We need the starboard propeller of a twin-screw survey boat; seen from astern it turns clockwise to drive ahead. The motor's rotor sits inside its hub. z runs aft along the shaft.

- Rotor: 37 mm across, from z 9; its flat rear face is at z 38, with two M3 threads 11 mm either side of the shaft.
- Fixed skirt ahead: 42 mm across, ending at z 13. Fixed cone behind: 42 mm across, from z 44.5. End play is 0.2 mm each way.
- Duct: 39 mm inside radius, straight from z 19 to 40.
- 3,300 rpm; 0.35 N m continuous, 0.5 N m peak. Thrust with the duct is 39 N.
- It brakes and turns the boat by running backwards, so astern matters as much as ahead.
- It must come off aft, through the duct. Fresh water, some sand and weed.
- 10 a year.

The hub is a cup over the rotor: 42 mm outside to continue the fixed skirt and cone, and 37.3 mm inside. It begins at z 14, 1 mm behind the skirt, and its 3 mm end wall is screwed to the rotor's face.

Three blades reach a radius of 38 mm, 1 mm short of the duct. The pitch is 76 mm. If the blades carry half the thrust, 20 N, that takes 0.24 N m and leaves 0.11 N m for drag at the continuous rating. Each blade section is the same fore and aft, so it works equally well backwards; a cambered blade would be better ahead and worse astern.

At the hub a blade is about 25 mm wide and 3.3 mm thick. Even a third of the full 39 N, acting 10 mm out, bends it with only about 6 MPa. That allows PA12, printed, then smoothed and balanced. Ten a year of one hand would never repay a mould.

CAD program (FreeCAD, mm):

```python
"""Right-hand propeller."""

import math
import FreeCAD as App
import Part
from FreeCAD import Vector

PORT, STARBOARD = 1, -1
SIDES = (PORT, STARBOARD)
CLEAR = {2.5: 2.9, 3: 3.4, 4: 4.5, 6: 6.6, 8: 8.5}  # clearance holes
HUB_R = 21
ROTOR_D = 37
BELL_Z = 38
PROP_R, PROP_PITCH, PROP_Z, PROP_WALL, BLADE_Z, BLADES, PROP_SCREW_R = 38, 76, 14, 3, 28, 3, 11
BLADE_SECTIONS = [(15, 20, 3.6), (23, 27, 3.2), (31, 33, 2.6), (39, 32, 2)]  # radius, chord, thickness

ORIGIN = Vector(0, 0, 0)
AXIS = Vector(0, 0, 1)
YZ = App.Rotation(Vector(1, 1, 1), 120)  # x to y, y to z, z to x

sections = []
for radius, chord, thickness in BLADE_SECTIONS:
    pitch_angle = math.degrees(math.atan(PROP_PITCH / (2 * math.pi * radius)))
    edges = []
    for s in SIDES:  # the same both ways, to go ahead and astern
        start = Vector(-s * chord / 2, s * 0.45, 0)
        end = Vector(s * chord / 2, s * 0.45, 0)
        edges.append(Part.Arc(start, Vector(0, s * thickness / 2, 0), end).toShape())
        edges.append(Part.LineSegment(end, Vector(s * chord / 2, -s * 0.45, 0)).toShape())
    section = Part.Wire(edges)
    section.Placement = App.Placement(Vector(radius, 0, BLADE_Z), YZ * App.Rotation(AXIS, pitch_angle))
    sections.append(section)
blade = Part.makeLoft(sections, True, False, False, 8)
# the seam is turned away from the blade tip
blade = blade.common(Part.makeCylinder(PROP_R, 2 * BELL_Z).rotated(ORIGIN, AXIS, 180))

hub = Part.makeCylinder(HUB_R, BELL_Z + PROP_WALL - PROP_Z, Vector(0, 0, PROP_Z)).rotated(ORIGIN, AXIS, 60)
screw = hub.fuse([blade.rotated(ORIGIN, AXIS, i * 360 / BLADES) for i in range(BLADES)])
screw = screw.cut(Part.makeCylinder(ROTOR_D / 2 + 0.15, BELL_Z))
for s in SIDES:
    screw = screw.cut(Part.makeCylinder(CLEAR[3] / 2, PROP_WALL + 2, Vector(0, s * PROP_SCREW_R, BELL_Z - 1)))

result = screw
Part.show(result)
```
